Users carry a dock's water tanks to the sink by a grip in the lid. The lid already has a bowl for the fingers; this part bridges it.

- Bowl: 93.5 mm across in the handle's direction, 99.5 mm the other way, 25.8 mm deep.
- Seat: a recess 20.2 × 104.2 mm and 3 mm deep, centred on the bowl, so that each end has a ledge about 5 mm long. The lid is ABS.
- Nothing may stand above the lid's top face.
- Leave at least 16 mm under the grip for fingers.
- Load: a full tank of 5.5 kg, or 54 N, lifted by the middle.
- Wet hands, weekly use, no sharp edges below.
- Two tanks per dock: 800,000 pieces a year.

A flat 3 mm bar would bend under a full tank, so the grip is an upturned channel. Its top is 20 mm wide and 2.2 mm thick, and two side walls of about 2.2 mm bring it to 8 mm deep. That leaves 17.8 mm for fingers.

The fingers lift the whole 54 N on the walls' 2 mm rims. Square rims would miss the need for no sharp edges below, so their edges are rounded to 0.8 mm, inside and out. That takes about 5% off the section's strength, which it can spare.

With 54 N in the middle of a 93.5 mm span, the moment is 54 × 93.5 / 4 = 1,260 N mm. The rounded section's second moment of area is about 320 mm⁴, so the stress at the lower edges is 1,260 × 5.5 / 320 = 22 MPa, roughly half of what ABS bears.

The top plate is 104 mm long, fills the recess and lies flush. The channel below is only 88 mm, so it clears the bowl's sides. Lifting pulls the ends away from their ledges, so the joint carries the load. Both parts are ABS and are welded there.

It is injection moulded and parted at its top, with no slides.

The part in FreeCAD (millimetres):

```python
"""Tank handle, as it sits in the dock: z = 0 is the floor, and the lid's top face is at z = 555.

x = y = 0 is the middle of the bowl; the handle runs along y.
"""

import math
import FreeCAD as App
import Part
from FreeCAD import Vector

DRAFT = 0.6
TANK_LID_TOP = 555


def panel(width, height, r, z):
    """A rounded rectangle's wire, centred on the z axis."""
    x, y = width / 2, height / 2
    a, b = x - r, y - r
    up = Vector(0, 0, 1)
    return Part.Wire([
        Part.makeLine(Vector(x, -b, z), Vector(x, b, z)),
        Part.makeCircle(r, Vector(a, b, z), up, 0, 90),
        Part.makeLine(Vector(a, y, z), Vector(-a, y, z)),
        Part.makeCircle(r, Vector(-a, b, z), up, 90, 180),
        Part.makeLine(Vector(-x, b, z), Vector(-x, -b, z)),
        Part.makeCircle(r, Vector(-a, -b, z), up, 180, 270),
        Part.makeLine(Vector(-a, -y, z), Vector(a, -y, z)),
        Part.makeCircle(r, Vector(a, -b, z), up, 270, 360),
    ])


def drawn(width, height, r, z0, z1, taper=DRAFT):
    """The panel extruded from z0 to z1, narrowing on the way by its draft."""
    inset = abs(z1 - z0) * math.tan(math.radians(taper))
    start = panel(width, height, r, z0)
    end = panel(width - 2 * inset, height - 2 * inset, r - inset, z1)
    return Part.makeLoft([start, end], True, True)


handle = drawn(20, 104, 1, TANK_LID_TOP, TANK_LID_TOP - 3)
handle = handle.fuse(drawn(19.8, 88, 1, TANK_LID_TOP - 2.9, TANK_LID_TOP - 8, 2)).removeSplitter()
handle = handle.cut(drawn(15.4, 83.6, 1, TANK_LID_TOP - 8, TANK_LID_TOP - 2.2, 1)).removeSplitter()

rim = [e for e in handle.Edges if e.CenterOfMass.z < TANK_LID_TOP - 8 + 0.01]
handle = handle.Solids[0].makeFillet(0.8, rim)  # the fingers lift on this rim

result = handle
Part.show(result)
```
